When a robot's lower arm overruns, this piece on the arm strikes one of two crushable steel cups on the turret.

Measure from the arm's pivot axis and from the flat face of the arm that carries the piece. The cups are 38 mm across. Their centres lie at a radius of 222 mm and 27 mm off that face, toward the turret. Each cup meets the piece squarely, on a radial line 12° to either side of its middle.

A cup folds at 210 kN at most, in either direction. Your piece must survive that and be used again. The arm's face has an ear there, over 100 mm wide, that may be drilled right through. The turret is 57 mm from the face, and a reducer fills everything inside a radius of 196 mm. Yearly need: 300.

The cups must crush and this piece must not, so it is a solid block of C45, milled from flat bar and painted.

Its two ends are radial, 12° to each side, so each cup is met flat. Along its middle the block spans 201 to 243 mm from the axis, and it is 48 mm deep, 2 mm past the cup. With the 3 mm corner radius its slanting ends are flat from a radius of 208 mm, so the innermost 5 mm of the cup stays uncovered. It clears the reducer by 5 mm and the turret by 9 mm.

Screws alone shouldn't carry 210 kN in shear. A reamed 25 mm hole in the middle takes half of a hardened dowel, which shears at about 390 kN. The blow lands 27 mm off the face and tries to tip the block with 5.7 kN m. Two M16 threads, 28 mm either side of the dowel, resist that: the farther screw sees about 71 kN, well within class 12.9. The threads are 36 mm deep and blind.

The part in build123d (millimetres):

```python
"""Stop dog."""

import math
from collections import namedtuple
from functools import cache
from build123d import *

Hole_set = namedtuple("Hole_set", "kind at d depth")  # drill, tap, ream or chamfer below each place; sink above it
PORT = 14  # a thread size in the table below; this part has none
PITCH = {3: 0.5, 4: 0.7, 5: 0.8, 6: 1, 8: 1.25, 10: 1.5, 12: 1.75, PORT: 1.5, 16: 2, 20: 2.5, 24: 3}
STOP_RADIUS = 222
DOG = (42, 48)
DOG_CORNER = 3
DOG_SPREAD = 12
DOG_SCREWS = 28
DOG_DOWEL = (25, 60)
UP, DOWN = (Align.CENTER, Align.CENTER, Align.MIN), (Align.CENTER, Align.CENTER, Align.MAX)
CUT = Mode.SUBTRACT
HERE = Location()


def level(z):
    return Pos(0, 0, z)


def spots(points, at=HERE):
    return [at * Pos(x, y) for x, y in points]


def rounded(corners, radius, grown=0):
    with BuildSketch() as shape:
        Polygon(*corners, align=None)
        fillet(shape.vertices(), radius)
        if grown:
            offset(amount=grown)
    return shape.sketch


def wedge(inner, outer, spread):
    """The corners of a block on +x whose ends are radial, so many degrees to each side."""
    return [(x, side * x * math.tan(math.radians(spread))) for x, side in ((inner, -1), (outer, -1), (outer, 1), (inner, 1))]


def tapped(places, size, depth):
    return Hole_set("tap", places, size, depth)


def cut_holes(sets):
    for kind, places, d, depth in sets:
        with Locations(*places):
            if kind == "chamfer":
                Cone(d / 2 - depth, d / 2, depth, align=DOWN, mode=CUT)
            else:
                Cylinder(d / 2, depth, align=UP if kind == "sink" else DOWN, mode=CUT)
            if kind == "tap":  # the drill goes on past the thread
                Cylinder((d - PITCH[d]) / 2, depth + 2 * PITCH[d], align=DOWN, mode=CUT)


DOG_SPOTS = [(0, -DOG_SCREWS), (0, DOG_SCREWS)]
DOG_CORNERS = [(x - STOP_RADIUS, y) for x, y in wedge(STOP_RADIUS - DOG[0] / 2, STOP_RADIUS + DOG[0] / 2, DOG_SPREAD)]
DOG_HOLES = [tapped(spots(DOG_SPOTS, level(DOG[1])), 16, 36), Hole_set("ream", [level(DOG[1])], DOG_DOWEL[0], DOG_DOWEL[1] / 2 + 1)]


@cache
def make_stop_dog():
    """Its hardened dowel shears at 390 kN; a cup crushes with 210 at most.
    The origin lies 222 from the arm's pivot axis, and x points away from it. z = 0 is the side toward the turret; the side at z = 48 lies on the arm's face."""
    with BuildPart() as dog:
        extrude(rounded(DOG_CORNERS, DOG_CORNER), amount=DOG[1])
        cut_holes(DOG_HOLES)
    return dog.part


result = make_stop_dog()
```
